Two of these folding blades make a quadcopter rotor that turns clockwise seen from above, at 7,400 rpm in hover and up to 10,300. Each swings freely on a shoulder screw, 3 mm in diameter and 4.25 mm long under a 5 mm head, which stands on the motor's flat top 5.5 mm from the shaft; the tip may reach 72 mm from that pivot. A blade lifts 0.42 N in hover and 0.8 N at full speed, on little power, and the moulder's presses don't fill free edges under 0.65 mm; 200,000 are needed a year.

At full speed the blade, about 1.48 g with its centre 31.5 mm from the shaft, pulls on its pivot with 0.00148 × 0.0315 × 1,079² ≈ 54 N. That pull flings it open and holds it straight. Beside the hub, where the section is about 11.6 mm², it makes some 4.7 MPa, and the lift adds about 13 by bending. The blade also droops from the hub outward, so its pull acts about 2.5 mm below the middle of that section and bends it the same way as the lift: 54 × 2.5 = 135 N mm, on a section modulus of about 2.5 mm³, make 54 MPa. Together that is 72 MPa at most, as the pull also straightens the blade and so eases the bending. Glass-filled nylon breaks at about 100 MPa when moist, so a plain section bears this by a factor of about 1.4, and it keeps a thin blade stiff. But the blade meets the hub in a sharp corner, and on the underside, which the bending stretches, this raises the stress by half or more: 1.5 × 72 = 108 MPa could crack it. That corner must get a radius of 1 mm before the mould is cut. The rise is then about a fifth, and 1.2 × 72 = 86 MPa leaves a factor of about 1.2.

The blade reaches 64 mm from the pivot. Its chord is widest, 20 mm, at 24 mm out, and its pitch falls from about 19° at 16 mm out to 12° at the tip, where the air comes faster. Thickness falls from 1.7 to 1 mm, with a round nose; the trailing edge is 0.7 mm measured upright, of which the blade's pitch leaves about 0.66 mm square to its surface. An edge of 0.65 mm upright would leave only about 0.61 mm, 0.04 mm less than fills. The model below still has the sharp corner at the hub. The mould parts along the blade's mean surface, and the gate is at the hub.

The hub is bored 3.15 mm and counterbored for the screw's head, which leaves 0.14 mm of end play, so the screw can be tight and the blade free.

CAD program (build123d, mm):

```python
"""Clockwise blade."""

from math import radians, tan
from build123d import *

CUT = Mode.SUBTRACT
HUB_D, HUB_H, HUB_WAIST, BLADE_PLAY = 7.2, 5.2, 3.4, 0.07
SHOULDER_D = 3
SHOULDER_L = 4.25
HEAD_D = 5
BLADE = [
    (1, 2.9, 4.0, -2.9, 2.8, 1.7),
    (8, 7.0, 4.7, -5.3, 1.1, 1.5),
    (16, 9.0, 5.0, -8.2, -1.0, 1.3),
    (24, 9.8, 4.4, -9.2, -1.8, 1.15),
    (33, 10.2, 3.3, -8.3, -1.9, 1.1),
    (43, 9.9, 2.1, -6.3, -1.9, 1.05),
    (53, 9.0, 1.0, -3.7, -1.8, 1.0),
    (64, 7.2, -0.1, 0.4, -1.6, 1.0),
]
AEROFOIL = [(0.012, 0.3), (0.06, 0.64), (0.16, 0.92), (0.3, 1), (0.55, 0.97), (0.8, 0.88), (0.93, 0.78)]  # along the chord, share of the thickness
BLADE_EDGE, BLADE_CORNER, CAMBER = 0.7, 2, 0.03  # the trailing edge is measured along z; under 0.65 square to its surface it doesn't fill on this shop's press


def outline(points, radius=0.0):
    with BuildSketch() as sketch:
        with BuildLine():
            Polyline(*points, close=True)
        make_face()
        if radius:
            fillet(sketch.vertices(), radius)
    return sketch.sketch


def pad(sketch, start, end, draft=0.0, mode=Mode.ADD, plane=Plane.XY):
    """Extrudes a sketch from one level over the plane to another; it narrows on the way by the draft."""
    face, way = (plane.offset(start) * sketch).face(), plane.z_dir * (end - start)
    solid = Solid.extrude(face, way)
    if draft:
        walls = [f for f in solid.faces() if abs(f.normal_at().dot(plane.z_dir)) < 0.5]
        solid = solid.draft(walls, Plane(face.center(), z_dir=way), draft)
    add(solid, mode=mode)


def post(places, d, start, end, draft=0.0, mode=Mode.ADD, plane=Plane.XY):
    """Round bosses or holes, d across at the start."""
    way, length = plane.z_dir * (1 if end > start else -1), abs(end - start)
    with Locations(*[Plane(plane.from_local_coords((*p[:2], start)), x_dir=plane.x_dir, z_dir=way) for p in places]):
        stand = (Align.CENTER, Align.CENTER, Align.MIN)
        if draft:
            Cone(d / 2, d / 2 - length * tan(radians(draft)), length, align=stand, mode=mode)
        else:
            Cylinder(d / 2, length, align=stand, mode=mode)


AXIS = [(0, 0)]


def chord_point(row, along, off=0.0):
    """A point of a blade's section, from the leading edge (0) to the trailing edge (1), off its mean line."""
    x, lead_y, lead_z, trail_y, trail_z, _ = row
    arch = 4 * along * (1 - along) * CAMBER * (lead_y - trail_y)
    return (x, lead_y + (trail_y - lead_y) * along, lead_z + (trail_z - lead_z) * along + arch + off)


def blade_section(row):
    """An aerofoil with a round nose."""
    thick = [(along, share * row[5]) for along, share in AEROFOIL] + [(1, BLADE_EDGE)]
    upper, lower = ([chord_point(row, along, way * t / 2) for along, t in thick] for way in (1, -1))
    with BuildLine() as line:
        Spline(*upper[::-1], chord_point(row, 0), *lower)
        Line(lower[-1], upper[-1])
    return Face(Wire(line.edges()))


def blade_plan():
    """What is left of the blade when the corners of its tip are rounded."""
    (x0, lead0, _, trail0, *_), (x1, lead1, _, trail1, *_) = BLADE[-2:]
    with BuildSketch() as sketch:
        add(outline([(-HUB_D, -15), (x0, -15), (x0, trail0 - 0.8), (x1 - 0.1, trail1 - 0.2), (x1 - 0.1, lead1 + 0.2), (x0, lead0 + 0.8), (x0, 15), (-HUB_D, 15)]))
        fillet(sketch.vertices().group_by(Axis.X)[-1], BLADE_CORNER)
    return sketch.sketch


def make_anticlockwise_blade():
    with BuildPart() as blade:
        post(AXIS, HUB_D, HUB_WAIST, 0, 1)
        post(AXIS, HUB_D, HUB_WAIST, HUB_H, 1)
        fillet(blade.edges().group_by(Axis.Z)[-1], 0.3)
        loft([blade_section(row) for row in BLADE])
        pad(blade_plan(), -HUB_H, 2 * HUB_H, mode=Mode.INTERSECT)
        post(AXIS, SHOULDER_D + 0.15, 0, HUB_H, mode=CUT)
        post(AXIS, HEAD_D + 0.3, SHOULDER_L - 2 * BLADE_PLAY, HUB_H + 1, mode=CUT)
    return blade.part


result = mirror(make_anticlockwise_blade(), Plane.XZ)
```
